The finest reading on a triple beam balance, 0 to 10 g, comes from a small poise that a finger slides along the front bar. Datum: the bar's top rear edge.

- Moving it 150 mm must change the beam's moment by 640 g·mm.
- Bar: 13.5 mm high, 3 mm wide on top and 6.5 mm at the foot, with the rear face near upright and the front face leaning.
- A scale 0.5 mm thick covers the front face from 3.9 mm below the top. Its ticks start 4.4 mm below the top, 1.5 mm apart, and need an index.
- Stops on the bar are 169 mm apart. Another poise passes 2.5 mm behind the bar.
- It must stay where it is put while the beam tilts 2 degrees, and must not come off when the balance is tipped over.
- Wiped with damp cloths; 10,000 a year.

640 / 150 gives a mass of 4.27 g, which is little enough for bent sheet. I use 1 mm stainless 304, stamped as an open channel. Its two lips are folded round the bar at assembly, so it cannot come off.

The section runs about 36 mm round the bar. At 16 mm long that is 4.5 g; the cut for the index and a 4 mm hole in the back bring it to 4.27 g. The punch for that hole is chosen for each coil, because sheet thickness varies. This can't mend a thin coil: with no hole at all, 1 mm sheet gives 4.37 g, and 0.95 mm, which ordinary 1 mm sheet may be, gives 4.15 g. That is 0.12 g short, an error of 0.3 g at the 10 g mark. So I order the coil at no less than 0.98 mm thick, which gives 4.28 g with no hole.

It rests on the bar's top with 0.4 mm free below. Its own weight holds it: a 2 degree tilt needs a friction coefficient of only 0.035.

The front lip ends in a small point 4.4 mm below the top, where the ticks begin. The back stands 1.3 mm behind the bar, clear of the other poise. The 16 mm length leaves 3 mm beyond full scale.

CAD program (CadQuery, mm):

```python
"""Rider. The 10 g poise; its two lips are folded round the bar after fitting."""

import cadquery as cq

BAR_H = 13.5
POISE_L = {"front": 16, "middle": 41, "rear": 21}
RIDER_T, RIDER_R, RIDER_TIP = 1, 1, 1.2  # order the coil no thinner than 0.98, or the rider is too light even with no hole
RIDER_HOLE = 4  # in its back; the punch is chosen for each coil's thickness
RIDER_PATH = [(-5.7, -4.4), (-4.4, 0.5), (0.8, 0.5), (0.8, -14.4), (-8, -14.4), (-8, -10.4)]


def both_sides(half):
    """Corners (x, y) and their mirror images across x = 0."""
    return half + [(-x, y) for x, y in reversed(half)]


def folded(path, thickness, radius, width):
    """A sheet that is bent clockwise along a centre line, centred on x = 0."""
    points = [cq.Vector(*point) for point in path]
    runs = [(b - a).normalized() for a, b in zip(points, points[1:])]
    normals = [cq.Vector(-run.y, run.x) for run in runs]
    outer, inner = [], []
    for point, n1, n2 in zip(points, normals[:1] + normals, normals + normals[-1:]):
        shift = (n1 + n2) * (thickness / 2 / (1 + n1.dot(n2)))
        outer.append((point.x + shift.x, point.y + shift.y))
        inner.append((point.x - shift.x, point.y - shift.y))

    sheet = (
        cq.Workplane("YZ", origin=(-width / 2, 0, 0))
        .polyline(outer + inner[::-1])
        .close()
        .extrude(width)
    )
    for corners, r in ((inner[1:-1], radius), (outer[1:-1], radius + thickness)):
        for y, z in corners:
            sheet = sheet.edges(cq.selectors.NearestToPointSelector((0, y, z))).fillet(r)
    return sheet


half, tip = POISE_L["front"] / 2, RIDER_PATH[0][1]
rider = folded(RIDER_PATH, RIDER_T, RIDER_R, 2 * half)

lip_cut = (
    cq.Workplane("XZ", origin=(0, -2, 0))
    .polyline(
        [(0, tip)]
        + both_sides([(RIDER_TIP, tip + RIDER_TIP), (half + 1, tip + RIDER_TIP), (half + 1, tip - 1)])
    )
    .close()
    .extrude(6)
)
back_hole = (
    cq.Workplane("XZ", origin=(0, RIDER_PATH[2][0], -BAR_H / 2))
    .circle(RIDER_HOLE / 2)
    .extrude(RIDER_T, both=True)
)

result = rider.cut(lip_cut).cut(back_hole)
```
